- Hand nut that locks a quick-change cup frame under a robot's vacuum gripper. It presses the frame's collar down into its notches.
- Datum: top of the locked collar, z = 0. The collar is a ring of 20 mm bore and 33 mm outside, with four small ears.
- It runs on a fixed M30 × 1.5 stud that begins at z = 1.5 and goes up to z = 12. The housing's flat underside is at z = 11.5.
- To free the frame, the collar must rise 1 mm, so the nut has to back off at least one turn.
- About 2 N·m by hand, with no tool, perhaps in gloves. It must hold the frame down when the arm presses the cups on a carton.
- 1,500 a year; packing hall with board dust.

A 30 mm thread turned by bare fingers needs a wide grip more than it needs strength. Three wings reach 25 mm from the axis, each 7 mm wide with a round end. The body between them is 36 mm across, which leaves 3 mm round the thread.

The height is 8.5 mm. Under a ceiling at 11.5 mm the nut can then back off 3 mm, two turns, where one is enough. When tight, it still holds about four turns of the stud.

At 2 N·m it presses with roughly 2/(0.2 × 0.030) = 330 N, which keeps the collar in its notches while the cups are pushed onto a carton.

The outline is the same from top to bottom, so it is milled from 6061-T6 and tapped. The 4.2 mm blends between wings and body let an 8 mm cutter run round in one pass. All edges have 0.3 mm chamfers for the fingers, and the nut is anodised against wear.

The model, in FreeCAD:

```python
"""Lock nut."""

import math

import FreeCAD as App
import Part
from FreeCAD import Vector

THREAD_D = 30
NUT_R = 18
NUT_H = 8.5
NUT_EDGE = 0.3
WING_R = 25
WING_W = 7
WING_BLEND = 4.2


def nut_outline():
    half_w = WING_W / 2
    tip_x = WING_R - half_w

    # Blend arc between the round body and the side of a wing that points along +X
    blend_y = half_w + WING_BLEND
    blend_x = math.sqrt((NUT_R + WING_BLEND) ** 2 - blend_y**2)
    centre_angle = math.atan2(blend_y, blend_x)
    mid_angle = (centre_angle - math.pi - math.pi / 2) / 2
    rim_x = NUT_R * math.cos(centre_angle)
    rim_y = NUT_R * math.sin(centre_angle)
    mid_x = blend_x + WING_BLEND * math.cos(mid_angle)
    mid_y = blend_y + WING_BLEND * math.sin(mid_angle)

    edges = []
    for angle in (90, 210, 330):
        turn = App.Rotation(Vector(0, 0, 1), angle)
        next_turn = App.Rotation(Vector(0, 0, 1), angle + 120)

        def point(x, y):
            return turn.multVec(Vector(x, y, 0))

        rim_mid = point(NUT_R * math.cos(math.pi / 3), NUT_R * math.sin(math.pi / 3))
        next_rim = next_turn.multVec(Vector(rim_x, -rim_y, 0))
        edges += [
            Part.Arc(point(rim_x, -rim_y), point(mid_x, -mid_y), point(blend_x, -half_w)).toShape(),
            Part.LineSegment(point(blend_x, -half_w), point(tip_x, -half_w)).toShape(),
            Part.Arc(point(tip_x, -half_w), point(WING_R, 0), point(tip_x, half_w)).toShape(),
            Part.LineSegment(point(tip_x, half_w), point(blend_x, half_w)).toShape(),
            Part.Arc(point(blend_x, half_w), point(mid_x, mid_y), point(rim_x, rim_y)).toShape(),
            Part.Arc(point(rim_x, rim_y), rim_mid, next_rim).toShape(),
        ]
    return Part.Face(Part.Wire(edges))


nut = nut_outline().extrude(Vector(0, 0, NUT_H))
nut = nut.cut(Part.makeCylinder(THREAD_D / 2, NUT_H))

# All edges of the two end faces, outside and bore
end_edges = [e for e in nut.Edges if abs(e.CenterOfMass.z - NUT_H / 2) > NUT_H / 4]
nut = nut.makeChamfer(NUT_EDGE, end_edges)

result = nut
Part.show(result)
```
